This is the right leg of a small seated toy driver. Zero is the middle of the hip axis, with X forward, Y to his left and Z up.

- The ABS hip has a slit peg toward -Y, 3.0 mm across, starting at y = -0.7. From y = -4.0 to -4.85 it carries knobs, 3.24 mm across, which should click in. The body then leans on this peg and holds its pose.
- The seat's top is at z = -3.9, with a stud 4.8 mm across and 1.7 mm high at x = 6.5, y = -4. The leg should leave it at about 5 N.
- He must also stand on such a stud, by his sole.
- A console begins at x = 10.6. A domed lever mount, 6.8 mm across, stands at x = -5.5, y = -8, its top at z = -1.1. Keep within 7.8 mm of the middle.

50,000 a year.

Seated, the leg is a thigh along X with a foot turned up at its end. It ends at x = 10.5, 0.1 mm short of the console, and runs from y = -0.75 to -7.7. The hip end is round, 3.5 mm in radius, which also clears the domed lever mount.

The peg turns in a 2.98 mm bore, 0.02 mm tight, so the pose holds by friction. Behind that wall a pocket, 2.4 mm wide, lets the knobs spread and turn. It opens at the back of the thigh, where the seat hides most of it.

Two sockets take studs, one in the back of the thigh at x = 6.5 and one in the sole. Each has three ribs that pinch the stud lightly. The sockets meet in a small window inside the leg.

ABS gives the bore a firm wall. The mould draws the leg sideways, with one slide for the thigh socket and pocket and another for the sole.

The part in CadQuery (millimetres):

```python
"""Right leg."""

import math

import cadquery as cq

PITCH = 8
STUD_D = 4.8
SOCKET_PLAY, SOCKET_DEPTH = 0.07, 1.9
RIB_W = 0.4
RIBS = 3
DRAFT = 0.7
AXLE_X = 7 * PITCH
SEAT_STUD_X = 12
HIP_X, HIP_H, THIGH_R = 61.5, 3.9, 3.5
FIGURE_W = 15.4
HIP_DISC = 1.4
HIP_PEG_D = 3
HIP_PEG_L = 3.3
THIGH_POCKET, THIGH_POCKET_R = (3.8, 2.4), 1.2
LEG_L, LEG_T, FOOT_H, FOOT_L = 10.5, 5.9, 3, 7.8
GRIP = 0.02


def ribs(diameter, count, depth):
    """The ribs that pinch a peg of this diameter; one lies on +Y."""
    bore = cq.Workplane("XY").circle((diameter - GRIP) / 2).extrude(depth)
    return (
        cq.Workplane("XY")
        .polarArray(diameter / 2, 90, 360, count)
        .rect(diameter / 2, RIB_W)
        .extrude(depth)
        .cut(bore)
    )


def socket(depth=SOCKET_DEPTH, diameter=STUD_D):
    """The ribbed socket of a stud or peg, up from its mouth at z = 0; a stud leaves it at about 5 N."""
    return (
        cq.Workplane("XY")
        .circle(diameter / 2 + SOCKET_PLAY)
        .extrude(depth)
        .cut(ribs(diameter, RIBS, depth))
    )


def thigh_pocket(side):
    """Open to the leg's back; the knobs of the hip's peg turn in it."""
    height = THIGH_POCKET[0] / 2 + HIP_H
    spread = 2 * height * math.tan(math.radians(DRAFT))
    y = side * (HIP_DISC / 2 + HIP_PEG_L + THIGH_POCKET[1] / 2)
    return (
        cq.Workplane("XY", origin=(0, y, -HIP_H))
        .rect(THIGH_POCKET[0] + spread, THIGH_POCKET[1] + spread)
        .extrude(height, taper=DRAFT)
        .faces(">Z")
        .edges("|Y")
        .fillet(THIGH_POCKET_R)
    )


side = -1

inner, outer = HIP_DISC / 2 + 0.05, FIGURE_W / 2
outline = (
    cq.Sketch()
    .circle(THIGH_R)
    .push([(LEG_L / 2, LEG_T / 2 - HIP_H)])
    .rect(LEG_L, LEG_T)
    .push([(LEG_L - FOOT_H / 2, FOOT_L / 2 - HIP_H)])
    .rect(FOOT_H, FOOT_L)
    .reset()
    .clean()
    .vertices(cq.selectors.BoxSelector((1, 0, -1), (LEG_L + 1, FOOT_L, 1)))
    .fillet(0.4)
    .reset()
    .wires()
    .val()
)

# drafted both ways from the middle of the leg
half_w = (outer - inner) / 2
end = outline.offset2D(-half_w * math.tan(math.radians(DRAFT)), "intersection")[0]
end = end.moved(cq.Location((0, 0, half_w)))
body = (
    cq.Workplane(obj=cq.Solid.makeLoft([outline, end], True))
    .mirror("XY", union=True)
    .rotate((0, 0, 0), (1, 0, 0), 90)
    .translate((0, side * (inner + outer) / 2, 0))
)

seat_socket = (
    socket(LEG_T - 1.4)
    .rotate((0, 0, 0), (0, 0, 1), 90)
    .translate((AXLE_X + SEAT_STUD_X - HIP_X, side * PITCH / 2, -HIP_H))
)
foot = cq.Plane(
    origin=(LEG_L, side * PITCH / 2, FOOT_L / 2 - HIP_H),
    xDir=(0, -1, 0),
    normal=(-1, 0, 0),
)
foot_socket = socket().val().moved(cq.Location(foot))
hip_hole = (
    cq.Workplane("XZ", origin=(0, side * inner, 0))
    .circle((HIP_PEG_D - GRIP) / 2)
    .extrude(-side * HIP_PEG_L)
)

result = (
    body.cut(seat_socket)
    .cut(foot_socket)
    .cut(thigh_pocket(side))
    .cut(hip_hole)
)
```
